In a pipette's handle, a lithium cell lies between the main board in front and the motor behind. This part carries the cell, walls it off from the motor and backs up the board where the keys press on it. We build 10,000 a year.

Heights are from the handle's lower end, depths from its axis.
- Cell: 17 wide, 7 thick, 32 mm long, from 51.7 mm up; rear face 1.5 mm behind the axis. Its leads leave at the top, 4.6 mm left of centre (seen from the front) and 2 mm in front of the axis. It needs room to swell forwards.
- Board: rear face 8.4 mm in front. A foam pad 12 wide, 5 high and 4 mm thick when free is stuck to it at height 69 mm and presses on the cell.
- Motor: nearest surface 3.1 mm behind.
- Rear shell: ribs at heights 59 and 77 mm end 2.5 mm behind the axis, outside 7.1 mm either side.
- Front shell: at height 69 mm, two ribs 1.1 mm thick, from 10.5 mm outwards, end 2 mm in front of the axis and locate the part.

A sensor fills the space below 50 mm. Keys push the board with up to 5 N, the highest at 88.3 mm.

Only 1.6 mm separates cell and motor, so the wall between them is a flat bed 1 mm thick. It rests on the rear shell's ribs and stays 0.6 mm off the motor. The tray is moulded in PC-ABS, with every wall drafted along one pull from back to front.

Two side rails, 1.2 mm thick at the root, rise 10.9 mm to the board's rear face. They run up to 88.5 mm, so even the highest key has support behind it. That key puts 2.5 N on each rail, 10.8 mm above the upper shell rib: 27 N mm / 21 mm³ = 1.3 MPa.

The rails leave 0.2 mm beside the cell. The end walls stop level with its front, which leaves 2.9 mm to the board for swelling. Over its 12 x 5 mm the foam pad fills this gap, already squeezed from 4 to 2.9 mm, and has to give further as the cell swells. A notch 4 mm wide in the upper wall lets the leads out.

A slotted block on each side straddles the front shell's rib with about 0.1 mm of play per face, and so fixes the height.

The part in OpenSCAD (millimetres):

```openscad
// Cell tray. A flat bed between cell and motor; its two rails carry the main board behind the keys.

$fn = 96;

DRAFT = 0.6;
SIDES = [-1, 1];
BOARD_Y = -8.4;
PLUG_X = 4.6;  // the cell's plug, as seen from behind
CELL = [17, 7, 32];
CELL_Y = -2;
CELL_Z = 51.7;
TRAY_BACK = 2.5;
TRAY_WALL = 1.2;
TRAY_TOP = 88.5;
PAD_Z = 69;

width = CELL[0];
thickness = CELL[1];
length = CELL[2];
rail = width / 2 + 0.2 + TRAY_WALL / 2;
depth = TRAY_BACK - BOARD_Y;
bed = TRAY_BACK - CELL_Y - thickness / 2;
ends = [CELL_Z - TRAY_WALL / 2, CELL_Z + length + 0.3 + TRAY_WALL / 2];
foot = CELL_Z - TRAY_WALL;
eps = 0.01;

// A square rib or slot that stands on the plane at y, runs towards -y and narrows by taper.
// place and size are [x, z].
module rib(y, place, size, length, taper = DRAFT) {
    less = length * tan(taper);
    translate([place[0], y, place[1]])
        rotate([90, 0, 0])
            linear_extrude(height = length, scale = [1 - 2 * less / size[0], 1 - 2 * less / size[1]])
                square(size, center = true);
}

difference() {
    union() {
        rib(TRAY_BACK, [0, (ends[0] + ends[1]) / 2], [2 * rail, ends[1] - ends[0]], bed);
        for (z = ends)
            rib(TRAY_BACK, [0, z], [2 * rail, TRAY_WALL], bed + thickness);
        for (s = SIDES) {
            rib(TRAY_BACK, [s * rail, (foot + TRAY_TOP) / 2], [TRAY_WALL, TRAY_TOP - foot], depth);
            rib(TRAY_BACK, [s * 10.6, PAD_Z], [2.4, 3.6], depth);
        }
    }
    for (s = SIDES)
        rib(TRAY_BACK + eps, [s * 12.4, PAD_Z], [4, 1.2], depth + 2 * eps, -DRAFT);
    rib(CELL_Y + 1, [-PLUG_X, ends[1]], [4, 2], thickness, -DRAFT);
}
```
